We need a contrasting trim panel for the right flank of a toy excavator's engine housing. It is only for looks, but children will pick at it, so it must stay on without glue.

Measure x forward from the slew axis and z up from the floor. The housing's side is flat from x = −80 to −18 and up to z = 76.5. Its outer face lies 48.8 mm to the right of the slew axis, and its ABS wall is 1.8 mm thick. Five six-sided holes go through it, 2.42 mm across flats, with flats facing fore and aft, at (x, z) = (−76, 72), (−76, 60), (−61, 59.5), (−39, 66) and (−24, 66).

The deck's top is at z = 55.5, and its edge stands 1.6 mm out from the wall; stay inside that edge. A row of vents must stay open, from x = −46.6 to −22 and z = 71.5 to 75.8. We need 60,000 a year.

The panel has to grip five given holes, keep off the vents and stay within 1.6 mm of the wall. I injection mould it in ABS, parted at its flat back, so the pegs draw straight out of the core.

The plate is 1.5 mm thick. Its edge is upright for 0.6 mm and then slopes in, which leaves no sharp rim to pick at. It starts 0.2 mm above the deck. At the front it stops at z = 70, 1.5 mm under the vents, and only behind them does it rise to 76.4.

Five round pegs of 2.4 mm go right through the wall, being 2.6 mm long. Each has two pointed ribs, 2.62 mm over their tips, which crush on flats 2.42 mm apart. That grips over the scatter of both moulds without splitting the wall.

Four louvre grooves are 0.5 mm deep, so 1 mm of plate remains behind them. The upper rear face is creased slightly inward.

The part in FreeCAD (millimetres):

```python
"""Side trim right."""

import math

import FreeCAD as App
import Part
from FreeCAD import Vector

EASE, CRUSH, CRUSH_W = 0.02, 0.2, 0.4  # on the diameter: a socket's flats just clear their peg, and crush ribs reach beyond them; a rib's width at its root
LEAD = 0.3  # chamfer on pegs and at the mouths of holes
RELIEF = 0.5
PEG_D = 2.4
HOUSE_Y = 48.8
SIDE_TRIM = [(-79.5, 55.7), (-20, 55.7), (-20, 70), (-43, 70), (-47.5, 63.5), (-67, 63.5), (-72, 76.4), (-79.5, 76.4)]
TRIM_T, TRIM_PEGS, LOUVRES = 1.5, [(-76, 72), (-76, 60), (-61, 59.5), (-39, 66), (-24, 66)], [(-53, -24 - 1.3 * k, 57.2 + 1.6 * k) for k in range(4)]
TRIM_CREASE_Z = 70.5


def polygon_face(points):
    return Part.Face(Part.makePolygon([*points, points[0]]))


def ring(points, y, inset=0):
    """The corners of a counterclockwise (x, z) outline at y, with its sides moved inward."""
    corners = []
    for k, (x, z) in enumerate(points):
        (x0, z0), (x1, z1) = points[k - 1], points[(k + 1) % len(points)]
        a = Vector(z0 - z, 0, x - x0).normalize()
        b = Vector(z - z1, 0, x1 - x).normalize()
        corners.append(Vector(x, y, z) + (a + b) * (inset / (1 + a.dot(b))))
    return corners


def plate():
    """The trim's outline, with walls that lean in by 35 degrees toward the front."""
    rings = [
        ring(SIDE_TRIM, -HOUSE_Y),
        ring(SIDE_TRIM, -HOUSE_Y - 0.6),
        ring(SIDE_TRIM, -HOUSE_Y - TRIM_T, (TRIM_T - 0.6) * math.tan(math.radians(35))),
    ]
    faces = [polygon_face(rings[0]), polygon_face(rings[-1])]
    for low, high in zip(rings, rings[1:]):
        for k in range(len(low)):
            faces.append(polygon_face([low[k - 1], low[k], high[k], high[k - 1]]))
    return Part.makeSolid(Part.makeShell(faces))


def crush_ribs(at, tip, y, length):
    """A pair of pointed ribs, with their tips so far apart; they point inward if that is negative."""
    x, z = at
    root = tip / 2 - CRUSH_W / 2
    ribs = []
    for side in (1, -1):
        rib = polygon_face([
            Vector(x + side * tip / 2, y, z),
            Vector(x + side * root, y, z + CRUSH_W / 2),
            Vector(x + side * root, y, z - CRUSH_W / 2),
        ])
        ribs.append(rib.extrude(Vector(0, length, 0)))
    return ribs


def press_pegs(places, d, y, length):
    """Two ribs are crushed on the flats of the socket: they grip over all the scatter of both moulds, and are too slight to split the wall."""
    solids = []
    for x, z in places:
        solids.append(Part.makeCylinder(d / 2, length - LEAD, Vector(x, y, z), Vector(0, 1, 0)))
        solids.append(Part.makeCone(d / 2, d / 2 - LEAD, LEAD, Vector(x, y + length - LEAD, z), Vector(0, 1, 0)))
        solids += crush_ribs((x, z), d + EASE + CRUSH, y, length - 2 * LEAD)
    return solids


def make_side_trim_right():
    trim = plate()
    face = -HOUSE_Y - TRIM_T
    for x0, x1, z in LOUVRES:
        trim = trim.cut(Part.makeBox(x1 - x0, RELIEF, 0.8, Vector(x0, face, z - 0.4)))
    crease = polygon_face([
        Vector(-85, face - RELIEF, TRIM_CREASE_Z - 6),
        Vector(-85, face + RELIEF, TRIM_CREASE_Z + 6),
        Vector(-85, face - RELIEF, TRIM_CREASE_Z + 6),
    ])
    trim = trim.cut(crease.extrude(Vector(20, 0, 0)))
    return trim.multiFuse(press_pegs(TRIM_PEGS, PEG_D, -HOUSE_Y, 2.6)).removeSplitter()


result = make_side_trim_right()
Part.show(result)
```
